Dust and fingers have to be kept off the gearmotor of a camera dolly by this can, 500 of them a year. The front housing, whose 45 mm flange is the datum, has an M42 x 1 outside thread that ends 7.5 mm behind the flange; the gearbox is 36 mm across, the motor behind it 35 mm and ends at 72.5 mm, and its cable socket ends at 78.5 mm. The rear closes with a 45 mm cap that has a 41.32 mm spigot, 8 mm long and hollow to 28 mm, and takes three M3 screws at 90, 210 and 330 degrees, 4 mm from the joint; a 100 mm lead must coil between socket and cap.

Drawn 6061 tube of 45 x 41 mm needs no work on its long surfaces: the outside matches flange and cap, and the bore clears the gearbox by 2.5 mm all round. It is sawn to length and only its ends are turned.

The 41 mm bore is already about the core size of M42 x 1, so the front thread is cut straight into it. It runs 10 mm deep for the housing's 7.5 mm, so the tube always seats on the flange. The wall outside the thread is 1.5 mm.

At 86 mm long, the cap's spigot starts at 78 mm, 5.5 mm behind the motor, and 7.5 mm remains behind the socket for the coiled lead. The rear is bored to 41.4 mm over 9 mm, which gives the spigot a round seat with 0.08 mm of play. Three 3.4 mm holes take the cap's screws.

The part in OpenSCAD (millimetres):

```openscad
// Motor sleeve.

$fn = 96;

CLEAR_3 = 3.4;
EDGE_BREAK = 0.3;
CAN_D = 45;
CAN_BORE = 41;
SLEEVE_L = 86;
CAN_THREAD = 42;
SLEEVE_THREAD_L = 10;
CAP_SEAT_D = 41.4;
CAP_SEAT_L = 9;
CAP_SCREW_Z = 4;
CAP_SCREW_ANGLES = [90, 210, 330];
eps = 0.01;

module sleeve() {
    rotate_extrude()
        polygon([
            [CAN_THREAD / 2, 0],
            [CAN_D / 2 - EDGE_BREAK, 0],
            [CAN_D / 2, EDGE_BREAK],
            [CAN_D / 2, SLEEVE_L - EDGE_BREAK],
            [CAN_D / 2 - EDGE_BREAK, SLEEVE_L],
            [CAP_SEAT_D / 2 + EDGE_BREAK, SLEEVE_L],
            [CAP_SEAT_D / 2, SLEEVE_L - EDGE_BREAK],
            [CAP_SEAT_D / 2, SLEEVE_L - CAP_SEAT_L],
            [CAN_BORE / 2, SLEEVE_L - CAP_SEAT_L],
            [CAN_BORE / 2, SLEEVE_THREAD_L],
            [CAN_THREAD / 2, SLEEVE_THREAD_L]
        ]);
}

// z points out of the can.
module cap_screw_places(z) {
    for (angle = CAP_SCREW_ANGLES)
        rotate([0, 0, angle])
            translate([CAN_D / 2, 0, z - CAP_SCREW_Z])
                rotate([0, 90, 0])
                    children();
}

difference() {
    sleeve();
    cap_screw_places(SLEEVE_L)
        translate([0, 0, -(CAN_D - CAN_BORE)])
            cylinder(d = CLEAR_3, h = CAN_D - CAN_BORE + eps);
}
```
